- Presses the lower run of a cleaning robot's track onto the glass.
- Eight per robot, 2,400 a year.
- Track: T10 toothed belt 70 mm wide, teeth 2.5 mm high, with a guide rib 6 mm wide and 4 mm high along its middle. Land to glass is 7 mm.
- Axle: fixed, 12 mm, 30 mm above the glass. Nearest neighbour 60 mm away.
- Datum: the axle's shoulder. Two sealed 6001 bearings (12 x 28 x 8) stand at 0 to 8 and 52 to 60 mm, with a loose spacer 16 mm across between their inner rings. The belt's middle is at 29 mm.
- Up to 180 N, half the robot, on one wheel; about 147 rpm.
- Wet and gritty.

An axle 30 mm up and a belt 7 mm thick leave a radius of 23 mm. Fifteen T10 teeth give 22.95, and toothed bar of that size is sold for pulleys. So I saw it from 6063 bar and only turn the rest. Neighbouring wheels stay 14 mm apart.

The wheel is 66 mm wide, 2 mm inside the belt on each side. A groove 7 mm wide and 4.5 mm deep in its middle clears the guide rib and keeps the belt from walking off.

Each bearing goes in from its own end onto a shoulder, in a 27.98 mm seat that grips the turning outer ring. About 6 mm of metal remains between seat and tooth root, ample for 180 N. The shoulders are relieved to 23 mm, so they touch only the outer rings. Between them the bore narrows to 18 mm, which holds the 16 mm spacer near enough to centre for the axle to find it.

CAD program (CadQuery, mm):

```python
"""Road wheel. z = 0 is its inner end; the axle's shoulder lies at z = 4."""

import cadquery as cq
from math import cos, degrees, pi, radians, sin

B6001 = (12, 28, 8, 17.1)
SEAT_D = B6001[1] - 0.02  # N7, for the outer rings of the 6001 bearings
TOOTH_PITCH, ROAD_TEETH, PITCH_LINE, TOOTH_H = 10, 15, 0.92, 2.5
ROAD_R = ROAD_TEETH * TOOTH_PITCH / (2 * pi) - PITCH_LINE
GROOVE_W = 7
GROOVE_H = 4.5
WHEEL_W = 66
WHEEL_LIP = 2
WHEEL_LIP_D = 23
WHEEL_SEAT = 4
WHEEL_PILOT = 18


def polar(r, angle):
    return r * cos(radians(angle)), r * sin(radians(angle))


def ahead(point, length, heading):
    return tuple(p + d for p, d in zip(point, polar(length, heading)))


def toothed(r, teeth, top, bottom, depth):
    """A toothed wheel's section, with a gap on its x axis."""
    step, half = 360 / teeth, degrees(top / 2 / r)
    section = cq.Workplane("XY").moveTo(*polar(r, -half))
    for k in range(teeth):
        floor = [ahead(polar(r - depth, k * step), s * bottom / 2, k * step + 90) for s in (-1, 1)]
        for point in (*floor, polar(r, k * step + half)):
            section = section.lineTo(*point)
        section = section.threePointArc(polar(r, (k + 0.5) * step), polar(r, (k + 1) * step - half))
    return section.close()


def road_section():
    """Toothed bar T10, as sold for pulleys."""
    return toothed(ROAD_R, ROAD_TEETH, 6.6, 4, TOOTH_H + 0.1)


def shoulder(low, high, relief, pilot):
    """The land between two bearing seats: it bears on the outer rings alone, and pilots the spacer."""
    return [(SEAT_D, low), (relief, low), (relief, low + 1), (pilot, low + 1), (pilot, high - 1), (relief, high - 1), (relief, high), (SEAT_D, high)]


WHEEL_LAND = (WHEEL_SEAT + B6001[2], WHEEL_W - WHEEL_LIP - B6001[2])
WHEEL_BORE = [(SEAT_D + 1, 0), (SEAT_D, 0.5), *shoulder(*WHEEL_LAND, WHEEL_LIP_D, WHEEL_PILOT), (SEAT_D, WHEEL_W - 0.5), (SEAT_D + 1, WHEEL_W)]

bore = (
    cq.Workplane("XZ")
    .polyline([(d / 2, z) for d, z in [(0, 0), *WHEEL_BORE, (0, WHEEL_W)]])
    .close()
    .revolve(360, (0, 0), (0, 1))
)
groove = (
    cq.Workplane("XY", origin=(0, 0, WHEEL_W / 2))
    .circle(ROAD_R + 1)
    .circle(ROAD_R - GROOVE_H)
    .extrude(GROOVE_W / 2, both=True)
)

result = road_section().extrude(WHEEL_W).cut(bore).cut(groove)
```
